A wheeled steel cabinet that carries a robot arm needs an upright at each corner, 480 a year. Measured from its foot, which stands on a caster's mounting pad, the worktop's underside lies at 571 mm; 40 mm square rails meet two adjacent faces with their centres at 20 and 551 mm, and 1.5 mm skins lie flat on the other two. An 8 mm plate for an outrigger bracket joins one inner face between 42 and 109 mm and brings in 60 N m, the rear uprights also hold a 440 mm door stop, and a jolt on a door sill puts 1.8 kN down one upright.

Every neighbour meets a flat face or a square end, and everything is welded. That calls for square steel tube, sawn to 571 mm and otherwise left alone.

I take 40 × 40 × 2 mm in S235. The 40 mm width matches the rails, so the corner is flush inside and out and the skins lie flat.

Strength is ample. The jolt gives 1,800 N / 297 mm² = 6 MPa, and the bracket's moment gives 60,000 / 3,540 mm³ = 17 MPa. The 2 mm wall also takes a weld bead from the 1.5 mm skins and the 8 mm plate.

The post has no holes. It is the same at both ends, so it can't be fitted upside down.

The model, in OpenSCAD:

```openscad
// Post.

$fn = 96;

TOP = 700;
TUBE = 40;
TUBE_T = 2;
WORKTOP_T = 12;
PAD_T = 12;
CASTER_H = 105;
FRAME_LOW = CASTER_H + PAD_T;
FRAME_HIGH = TOP - WORKTOP_T;
POST_L = FRAME_HIGH - FRAME_LOW;
length = POST_L;
w = TUBE;
h = TUBE;
wall = TUBE_T;

module window(w, h, r) {
    offset(r = r)
        square([w - 2 * r, h - 2 * r], center = true);
}

module tube() {
    linear_extrude(height = length)
        difference() {
            window(w, h, 1.5 * wall);
            window(w - 2 * wall, h - 2 * wall, wall / 2);
        }
}

tube();
```
